- Front side plate of a 2 t hand chain hoist. It carries half the liftwheel and half the top hook.
- Positions in mm from the shaft axis, seen from the front.
- Ball bearing, 62 across, 14 wide: (0, 0).
- Four stays with 12 mm ends: (±82, ±72).
- Hook pin, 12: (-30.6, 57). Swinging anchor pin, 12: (61, -73). Both reach 5.6 into the plate, with ends bevelled by 0.8 on the hook pin and 0.5 on the anchor pin.
- Five 8 mm pins, fast in the rear plate: (0, -42), (0, -62), (-2.5, -78.5), (-54.5, -78.5), (-65.2, 76).
- Chain guide tabs, 4 x 16: (-48, -48) and, turned 21°, (62, -27.6).
- Fixed pawl pins, 10: ±(23.2, 54.1). Spring ends, 1.2: ±(10.1, 61.4).
- A cover wraps the edge: inside 200.6 x 179.6, bend radius 2.4.
- Overload: 15.5 kN at bearing and hook pin. Hauling past the chain's end: 35 kN at the bearing, 25 kN at the anchor pin.
- 4,000 a year, without blanking tools for heavy plate.

The pins decide the plate. Their bevels bear nothing, which leaves 4.8 mm of the hook pin and 5.1 mm of the anchor pin. On overload the hook pin presses with 15.5 kN / (12 x 4.8 mm) = 269 MPa, which 6 mm of S355 bears. Hauling past the chain's end brings 25 kN / (12 x 5.1 mm) = 408 MPa at the anchor pin, 15% over yield, so that hole may dent and has to be inspected afterwards.

Laser cutting needs no blanking tool. A cut edge is too rough and inexact for a bearing, so the seats are cut small and finished on the mill. The two 2 mm holes for the spring ends are too small to cut in 6 mm plate and are drilled there. The bearing's seat is 61.97 mm, a light press fit.

The five cross pins are already fast in the other plate. Their holes here are 8.1 mm, so that the plate slides over all of them while the stays place it. The guide's slots have 0.4 mm of play for the same reason.

The outline is 195.8 x 174.8 mm. That leaves 2.4 mm all round, and the edge stays clear of the bend inside the cover.

The part in OpenSCAD (millimetres):

```openscad
// Wheel plate.

$fn = 96;

BODY_W = 203;
BODY_H = 182;
BODY_CORNER = [97, 87.5];
BODY_R = 8;
PLATE_T = 6;
STAY_SPIGOT = 12;
STAY_X = 82;
STAY_Y = 72;
STAYS = [for (x = [STAY_X, -STAY_X], y = [STAY_Y, -STAY_Y]) [x, y]];
CROSS_PIN = 8;
LOAD_WIRE = 8;  // EN 818-7
LOAD_PITCH = 24;
LOAD_POCKETS = 4;
SLACK_SAG = 35;
SLACK_RISE = 75;

// How far the middles of the upright links lie from a pocket wheel's axis.
function pitch_radius(wire, pitch, pockets) =
    let (flat = (pitch + wire) / 2, upright = (pitch - wire) / 2, turn = 180 / pockets)
    (flat + upright * cos(turn)) / sin(turn);

LOAD_R = pitch_radius(LOAD_WIRE, LOAD_PITCH, LOAD_POCKETS);
BEARING_D = 62;
SEAT_GRIP = 0.03;  // of the outer rings in their bores
GUIDE_R = 46;
GUIDE_T = 4;
GUIDE_LEG = 58;
GUIDE_SPREAD = 21;
FOOT_L = 20;
TAB_L = 16;
STRIPPER_PINS = [[0, -42], [0, -62]];
ENTRY_X = -28.5;
ENTRY_Y = -92;
ENTRY_HOLES = [[26, 13.5], [-26, 13.5]];
ENTRY_PINS = [for (p = ENTRY_HOLES) [ENTRY_X, ENTRY_Y] + p];
RATCHET_TURN = 35;
PAWL_AT = [50, 31];
PAWL_PIN_D = 10;
PAWL_COIL_R = 8.2;
PAWL_LEG = 12.5;
PAWL_SPRING_TURN = 172.6;
PAWL_SPRING_HOLE = 2;
BRAKE_COVER_T = 1.2;
BRAKE_COVER_R = 2.4;
HOLDER_W = 60;
HOLDER_PIN_END = 12;
HOLDER_PIN_Y = 57;
HOOK_PIN_AT = [-LOAD_R, HOLDER_PIN_Y];
HOLDER_STOP = [-LOAD_R - HOLDER_W / 2 - 0.6 - CROSS_PIN / 2, 76];  // the empty body rests on the holder by this pin
ANCHOR_PIN_Y = -73;
LINK_FLAT = LOAD_PITCH + LOAD_WIRE;
LINK_UPRIGHT = LOAD_PITCH - LOAD_WIRE;
ANCHOR_X = LOAD_R + LINK_FLAT * cos(SLACK_SAG) + LINK_UPRIGHT * cos(SLACK_RISE);
CROSS_PINS = concat(STRIPPER_PINS, ENTRY_PINS, [HOLDER_STOP]);

// The body's square with bowed sides.
module body_outline(inset = 0) {
    offset(r = BODY_R - inset)
        intersection_for (turn = [0:90:270]) {
            upright = turn % 180 == 0;
            reach = (upright ? BODY_W : BODY_H) / 2;
            bow = reach - (upright ? BODY_CORNER.x : BODY_CORNER.y);
            half = upright ? BODY_CORNER.y : BODY_CORNER.x;
            radius = (half * half + bow * bow) / (2 * bow);
            rotate(turn)
                translate([radius - reach, 0])
                    circle(radius - BODY_R, $fn = 1440);
        }
}

module guide_slots() {
    for (leg = [[GUIDE_SPREAD, GUIDE_R + GUIDE_T / 2], [0, -GUIDE_R - GUIDE_T / 2]])
        rotate(leg[0])
            translate([leg[1], FOOT_L / 2 - GUIDE_LEG])
                square([GUIDE_T + 0.4, TAB_L + 0.4], center = true);
}

module holes(places, d) {
    for (p = places)
        translate(p)
            circle(d = d);
}

// What both plates share: bearing seat, stay holes, the guide's slots, and the hole in which the anchor pin swings.
module side_plate(inset) {
    difference() {
        body_outline(inset);
        guide_slots();
        circle(d = BEARING_D - SEAT_GRIP, $fn = 192);
        holes(STAYS, STAY_SPIGOT);
        holes([[ANCHOR_X, ANCHOR_PIN_Y]], HOLDER_PIN_END);
    }
}

// The pawls' pins and the ends of their springs.
module pawl_holes() {
    for (turn = [0, 180])
        rotate(RATCHET_TURN + turn)
            translate(PAWL_AT) {
                circle(d = PAWL_PIN_D);
                rotate(PAWL_SPRING_TURN)
                    translate([PAWL_COIL_R, -PAWL_LEG])
                        circle(d = PAWL_SPRING_HOLE);
            }
}

linear_extrude(PLATE_T)
    difference() {
        side_plate(BRAKE_COVER_T + BRAKE_COVER_R);  // the brake cover's skirt wraps its edge
        pawl_holes();
        holes(CROSS_PINS, CROSS_PIN + 0.1);
        holes([HOOK_PIN_AT], HOLDER_PIN_END);
    }
```
